- Passes the piston's force from a cross pin to the fork of one gripper jaw.
- Pin: hardened, 2.5 mm in diameter. It stands 2.0 mm out of the rod's tongue.
- Fork: slot 4.0 mm wide with hardened, ground flanks, in a blade 2.37 mm thick.
- Sideways room: 2.5 mm between the tongue and the wall of the jaw slot. Those two faces are all that keeps it on the pin.
- Load: 34 N in normal gripping, 82 N when a jaw is blocked.
- It rocks along the flank 180 times a minute, in grease.
- Two per gripper, 6,000 a year.

At 82 N the line contact on the fork reaches about 840 MPa, so this is a job for through-hardened bearing steel. The piece is turned and reamed from bar, hardened, and its tread is ground.

The tread is 3.96 mm in diameter. The 0.04 mm of play in the fork keeps lost motion at the jaw small and lets the roller touch only one flank at a time.

The bore is too fine to grind after hardening. It is therefore reamed to 2.6 mm beforehand, with 0.1 mm of play to absorb distortion. This leaves a wall of 0.68 mm.

A length of 2.3 mm nearly fills the 2.5 mm of room, so the roller cannot leave the pin and still turns freely. The outer edges have 0.1 mm chamfers, which take little from the contact length.

CAD program (CadQuery, mm):

```python
"""Roller."""

import cadquery as cq

MOUTH_BREAK = 0.1
ROLLER_L, ROLLER_BORE, ROLLER_PLAY = 2.3, 2.6, 0.04
FORK_W = 4
ROLLER_D = FORK_W - ROLLER_PLAY

result = (
    cq.Workplane("XY")
    .circle(ROLLER_D / 2)
    .extrude(ROLLER_L / 2, both=True)
    .faces("<Z or >Z")
    .edges()
    .chamfer(MOUTH_BREAK)
    .faces(">Z")
    .workplane()
    .hole(ROLLER_BORE)  # too fine to grind, so reamed with play to spare before hardening
)
```
